- Outer guide for the sliding shaft of a robot leg, and the face that stops it at full stroke.
- Datum: the inner face of the cap's boss, z = 0, outward positive.
- Cap: 18.5 mm seat, 3 mm deep, closed by a lip with a 16.8 mm hole. The boss is 21.2 mm across.
- Shaft: 16.45 mm, hard anodised, moving at up to 2.3 m/s with a trace of oil.
- A urethane buffer, about 20.8 mm across, must meet this part at z = -7.2, with about 3.1 kN (estimated).
- A spring of 21.6 mm inside diameter surrounds it and needs centring.
- Side load from the shaft on landing: 2.9 kN.
- Renewable; 24 a year.

The buffer's face and the cap's lip leave 10.2 mm, and the side load wants all of it. The bush is 10 mm long: 2,900 N / (16.5 x 9.7 mm of plain bore) = 18 MPa, where phosphor bronze bears about 80. It is turned, then tumbled.

Only 2.8 mm fits in the cap's seat, 0.2 short of the lip. The other 7.2 mm is a thick flange, 21.2 mm across, that carries the bore on inward. It centres the spring, and hands the buffer's blow to the boss instead of to the press fit.

The seat end is 18.55 mm, 0.05 tight, and is fitted with retaining compound. The side load acts 3.6 mm inward of the seat's middle; the compound must hold that 10 N m, to be tested. Pressing closes its wall of about 1 mm, so the bore is sized to 16.5 mm afterwards. Its leading edge is tapered for a straight start.

The part in build123d (millimetres):

```python
"""Guide bush."""

from build123d import *

LEAD_IN, EDGE_BREAK = 0.5, 0.3
GUIDE_D = 16.5
BUSH_SEAT_D = 18.5
BUSH_TIGHT = 0.05
BUSH_L = 2.8
BUSH_FLANGE_T = 7.2
CENTRING_D = 21.2  # of boss and flange, inside the spring's outer end; the buffer centres its inner end


def half_section(*corners):
    """The outline of a turned piece, as (radius, height) corners."""
    with BuildSketch(Plane.XZ) as section:
        with BuildLine():
            Polyline(*corners, close=True)
        make_face()
    return section.sketch


outer = (BUSH_SEAT_D + BUSH_TIGHT) / 2
with BuildPart() as bush:
    revolve(half_section(
        (GUIDE_D / 2 + EDGE_BREAK, -BUSH_FLANGE_T), (CENTRING_D / 2 - EDGE_BREAK, -BUSH_FLANGE_T), (CENTRING_D / 2, EDGE_BREAK - BUSH_FLANGE_T),
        (CENTRING_D / 2, 0), (outer, 0), (outer, BUSH_L - LEAD_IN), (outer - EDGE_BREAK, BUSH_L), (GUIDE_D / 2, BUSH_L),
        (GUIDE_D / 2, EDGE_BREAK - BUSH_FLANGE_T)), Axis.Z)

result = bush.part
```
